This is the top plate of a welded bracket that joins a robot's wrist to its gripper frame: with the wrist's axis as datum, a reducer flange of 92 mm diameter sits on it with six M8 threads on a 66 mm circle, a 6 mm dowel on the same circle, midway between two threads and 30 degrees left of straight ahead, and a grease nipple in the middle, and the bracket's end plate begins 293 mm ahead; its tail plate, under this plate's rear edge, ends 78 mm behind. The bracket is 120 mm wide, with 5 mm side plates under this plate's edges, and an air manifold hangs inside it on four M6 threads, 80 mm apart both ways and centred 200 mm ahead. The joint takes 570 N m of turning torque at peak and a tilting moment of 900 N m, and the frame must point the same way after every refit; 60 are needed a year.

The flange joint decides this plate. Six M8 screws of class 12.9 at about 29 kN each hold 6 x 29 x 0.15 x 33 = 860 N m by friction, above the 570 N m peak. The tilting moment adds at most 4 x 900 / (6 x 0.066) = 9 kN to one screw.

I use 15 mm S235, 371 x 120 mm, laser-cut. A 3 mm deep recess of 92 mm centres the flange and leaves 12 mm under it. The dowel hole is blind, 9 mm deep, so the dowel can't drop out; it only sets the direction. A 25 mm hole clears the grease nipple. Hardened washers go under the screw heads, since mild steel would yield there.

Welding the side plates pulls the plate out of flat. Recess, screw holes and dowel hole are therefore machined afterwards in one clamping, with the dowel's position held to 0.02 mm from the recess.

The model, in FreeCAD:

```python
"""Neck plate."""

import math

import FreeCAD as App
import Part
from FreeCAD import Vector


def polar(r, angle):
    return r * math.cos(math.radians(angle)), r * math.sin(math.radians(angle))


def circle_of(pcd, count):
    return [polar(pcd / 2, 360 * k / count) for k in range(count)]


def both(value):
    return -value, value


CLEAR = {4: 4.5, 5: 5.5, 6: 6.6, 8: 9, 10: 11, 12: 13.5}
DRILL_POINT = 118
LEAD_IN = 0.8
WRIST_OUTPUT = 92
WRIST_OUTPUT_PCD = 66
WRIST_OUTPUT_SCREW = 8
OUTPUT_RECESS = 3
OUTPUT_BOLTS = 6
OUTPUT_DOWEL_D = 6
OUTPUT_DOWEL_AT = 30
OUTPUT_DOWEL_DEPTH = 9
NECK_TAIL = -78
NECK_END = 293
NECK_W = 120
NECK_T = 15
NIPPLE_WAY = 25
MANIFOLD_X = 200
MANIFOLD_SCREWS = [(x, y) for x in both(40) for y in both(40)]


def lifted(points, z):
    return [Vector(x, y, z) for x, y in points]


def drill(places, d, depth):
    """Holes that go down the z axis of each place."""
    return [Part.makeCylinder(d / 2, depth, p - Vector(0, 0, depth)) for p in places]


def point_of(d):
    return d / 2 / math.tan(math.radians(DRILL_POINT / 2))


def dowel_holes(places, d, depth):
    """Blind, so that no dowel can drop out."""
    point = point_of(d)
    tips = [Part.makeCone(0, d / 2, point, p - Vector(0, 0, depth + point)) for p in places]
    return drill(places, d, depth) + tips


def recess(place, d, depth):
    """A pilot bore with its lead-in."""
    lead_in = Part.makeCone(d / 2, d / 2 + LEAD_IN, LEAD_IN, place - Vector(0, 0, LEAD_IN))
    return drill([place], d, depth) + [lead_in]


def output_holes(pcd):
    """The screws and the dowel of a reducer's output flange."""
    return circle_of(pcd, OUTPUT_BOLTS), [polar(pcd / 2, OUTPUT_DOWEL_AT)]


NECK_MANIFOLD_HOLES = [(MANIFOLD_X + x, y) for x, y in MANIFOLD_SCREWS]

screws, dowel = output_holes(WRIST_OUTPUT_PCD)
plate = Part.makeBox(NECK_END - NECK_TAIL, NECK_W, NECK_T, Vector(NECK_TAIL, -NECK_W / 2, 0))
cutters = recess(Vector(0, 0, NECK_T), WRIST_OUTPUT, OUTPUT_RECESS)
cutters += drill(lifted(screws, NECK_T), CLEAR[WRIST_OUTPUT_SCREW], NECK_T)
cutters += drill([Vector(0, 0, NECK_T)], NIPPLE_WAY, NECK_T)
cutters += drill(lifted(NECK_MANIFOLD_HOLES, NECK_T), CLEAR[6], NECK_T)
cutters += dowel_holes(lifted(dowel, NECK_T - OUTPUT_RECESS), OUTPUT_DOWEL_D, OUTPUT_DOWEL_DEPTH)
for cutter in cutters:
    plate = plate.cut(cutter)

result = plate.removeSplitter()
Part.show(result)
```
